A pump module, 45 wide and 127 high, needs its sides and back closed. Datum: front face y = 0, centre x = 0, underside z = 0 (mm).

- Front plate: flanks cut back 1 deep behind y 5, except for a tab reaching y 15 between z 12.5 and 75. The outside must end flush.
- M2.5 countersunk screws: flanks at y 9, z 4 and 121; back at x ±10, z 12. The rear seat is at y 113.
- Inside: motors up to 42.3 wide. Their warm flanks, y 63 to 105 at z 16 to 64 and y 36.5 to 76.5 above z 85, should be open to the air.
- Right flank controls, used with the cover on: dials up to 8 across at y 53.6, z 25.4 and 56; buttons up to 4 at z 34.2 and 45; a lamp at y 27.4, z 68.4.
- Back: upright 15-pin D connector at x -11.2, z 92.5, jack screws 33.3 apart.
- Plain 3.2 holes, which nothing in the pump screws into: both flanks at y 17.5, z 7.5 and 119.5; back at x 12, z 46 and 123.5.
- It must come off without disturbing the drive. 1,500 a year.

One U of 1 mm DC01 sheet closes both sides and the back, and slides off to the rear. The thickness follows from the 1 mm recess in the flanks: the outside is then flush at 45, and 43 remains inside for motors of up to 42.3.

The blank is cut by laser, folded with 1 mm inside radii in a U die, countersunk and painted black. The front edges follow the plate's tabs with a 0.2 seam, which allows for folding error.

Each side has a window, 35.5 x 37, beside the lower motor and a notch, open at the top, beside the upper one. Only the right side has the five control holes: 8.4 for the dials, 4.4 for the buttons and 5 for the lamp. The connector's opening follows its D shape with 0.5 of room along the long sides and 0.4 at the sloping ends.

CAD program (CadQuery, mm):

```python
"""Cover."""

import math
import cadquery as cq

WIDTH, DEPTH, HEIGHT = 45, 114, 127
SHEET, BEND_R = 1, 1
INNER = WIDTH / 2 - SHEET
PLATE_T = 5
RIB_Y = 15
TAB_Z, TAB_R, TAB_ROOT_R = (12.5, 75), 4, 3
SIDE_HOLE_Z = (7.5, 119.5)
COVER_SCREW_Y, COVER_SCREW_Z = 9, (4, 121)
REAR_SCREW_X, REAR_SCREW_Z = 10, 12
DRIVER_X = -17.5
DSUB_Z = 92.5
DSUB_AXIS = 6.3
DSUB_HOLES = 33.3
NOTCH_Y, NOTCH_Z, NOTCH_R, NOTCH_EDGE = (37, 71.3), 89, 3, 3.4
WINDOW_Y, WINDOW_Z, WINDOW_R = (63.7, 99.2), (24, 61), 3
SWITCH_Y, DIAL_Z, DIAL_HOLE_D, BUTTON_Z, BUTTON_HOLE_D = 53.6, (25.4, 56), 8.4, (34.2, 45), 4.4
LAMP_AT, LAMP_HOLE_D = (27.4, 68.4), 5
SIDE_MOUNT_Y, SIDE_MOUNT_D, SEAM = 17.5, 3.2, 0.2
REAR_HOLE_X, REAR_HOLE_Z = 12, (46, 123.5)
SINK_HOLE_D, SINK_D = 3.3, 4.6
SIDES = (-1, 1)


def rounded_polygon(corners):
    """A sketch through (x, y, radius) corners."""
    points = [c[:2] for c in corners]
    outline = cq.Sketch().polygon(points + points[:1])
    for x, y, radius in corners:
        if radius:
            outline = outline.reset().vertices(cq.selectors.NearestToPointSelector((x, y, 0))).fillet(radius)
    return outline.reset()


def tab_corners(gap=0.0):
    """The edge along which the front plate's flank meets the cover, in y and z, from the bottom up."""
    low, high = TAB_Z[0] - gap, TAB_Z[1] + gap
    return [(PLATE_T + gap, low, TAB_ROOT_R - gap), (RIB_Y + gap, low, TAB_R + gap), (RIB_Y + gap, high, TAB_R + gap), (PLATE_T + gap, high, TAB_ROOT_R - gap)]


def window_corners():
    (front, rear), (low, high) = WINDOW_Y, WINDOW_Z
    return [(y, z, WINDOW_R) for y, z in ((front, low), (rear, low), (rear, high), (front, high))]


def cover_side_holes(switches):
    holes = [((SIDE_MOUNT_Y, z), SIDE_MOUNT_D) for z in SIDE_HOLE_Z]
    controls = [((SWITCH_Y, z), DIAL_HOLE_D) for z in DIAL_Z] + [((SWITCH_Y, z), BUTTON_HOLE_D) for z in BUTTON_Z] + [(LAMP_AT, LAMP_HOLE_D)]
    return holes + controls if switches else holes


def cover_side(x, switches):
    """One side of the cover, up to the bend, from x on."""
    front, rear, edge = *NOTCH_Y, NOTCH_EDGE
    bend = DEPTH - SHEET - BEND_R
    outline = rounded_polygon([
        (PLATE_T + SEAM, 0, 0), *tab_corners(SEAM), (PLATE_T + SEAM, HEIGHT, 0),
        (front - edge, HEIGHT, 1), (front, HEIGHT - edge, 1), (front, NOTCH_Z, NOTCH_R), (rear, NOTCH_Z, NOTCH_R), (rear, HEIGHT - edge, 1), (rear + edge, HEIGHT, 1),
        (bend, HEIGHT, 0), (bend, 0, 0)])
    origin = (x, 0, 0)
    side = cq.Workplane("YZ", origin=origin).placeSketch(outline).extrude(SHEET)
    side = side.cut(cq.Workplane("YZ", origin=origin).placeSketch(rounded_polygon(window_corners())).extrude(SHEET))
    for at, d in cover_side_holes(switches):
        side = side.cut(cq.Workplane("YZ", origin=origin).pushPoints([at]).circle(d / 2).extrude(SHEET))
    return side


def dsub_outline(gap):
    """The D of a size A shell, long side along y."""
    long, wide, lean = 13.2 + gap, 4.6 + gap, math.tan(math.radians(10))
    return rounded_polygon([(wide, -long - 0.2, 2.6 + gap), (wide, long + 0.2, 2.6 + gap), (-wide, long + 0.2 - 2 * wide * lean, 2.6 + gap), (-wide, -long - 0.2 + 2 * wide * lean, 2.6 + gap)])


def cover_back():
    """The back of the cover, between the bends."""
    dsub_x = DRIVER_X + DSUB_AXIS
    holes = [(REAR_HOLE_X, z) for z in REAR_HOLE_Z] + [(dsub_x, DSUB_Z + s * DSUB_HOLES / 2) for s in SIDES]
    back = (
        cq.Workplane("XZ", origin=(0, DEPTH, 0))
        .center(0, HEIGHT / 2)
        .rect(2 * (INNER - BEND_R), HEIGHT)
        .extrude(SHEET)
    )
    back = back.cut(cq.Workplane("XZ", origin=(0, DEPTH, 0)).pushPoints(holes).circle(SIDE_MOUNT_D / 2).extrude(SHEET))
    return back.cut(cq.Workplane("XZ", origin=(dsub_x, DEPTH, DSUB_Z)).placeSketch(dsub_outline(0.5)).extrude(SHEET))


def cover_bend(s):
    """The quarter round between the back and one side."""
    inner, outer, mid = BEND_R, BEND_R + SHEET, math.sqrt(0.5)
    return (
        cq.Workplane("XY", origin=(s * (INNER - BEND_R), DEPTH - SHEET - BEND_R, 0))
        .moveTo(s * inner, 0)
        .lineTo(s * outer, 0)
        .threePointArc((s * outer * mid, outer * mid), (0, outer))
        .lineTo(0, inner)
        .threePointArc((s * inner * mid, inner * mid), (s * inner, 0))
        .close()
        .extrude(HEIGHT)
    )


cover = cover_back()
for s in SIDES:  # the two bends
    cover = cover.union(cover_bend(s))
cover = cover.union(cover_side(INNER, switches=True)).union(cover_side(-WIDTH / 2, switches=False))

# countersunk screw holes, from the outside through one sheet only
for s in SIDES:
    flank = cq.Plane(origin=(s * WIDTH / 2, 0, 0), xDir=(0, 1, 0), normal=(s, 0, 0))
    cover = (
        cover.copyWorkplane(cq.Workplane(flank))
        .pushPoints([(COVER_SCREW_Y, s * z) for z in COVER_SCREW_Z])
        .cskHole(SINK_HOLE_D, SINK_D, 90, depth=2 * SHEET)
    )
rear_face = cq.Plane(origin=(0, DEPTH, REAR_SCREW_Z), xDir=(1, 0, 0), normal=(0, 1, 0))
cover = (
    cover.copyWorkplane(cq.Workplane(rear_face))
    .pushPoints([(s * REAR_SCREW_X, 0) for s in SIDES])
    .cskHole(SINK_HOLE_D, SINK_D, 90, depth=2 * SHEET)
)

result = cover
```
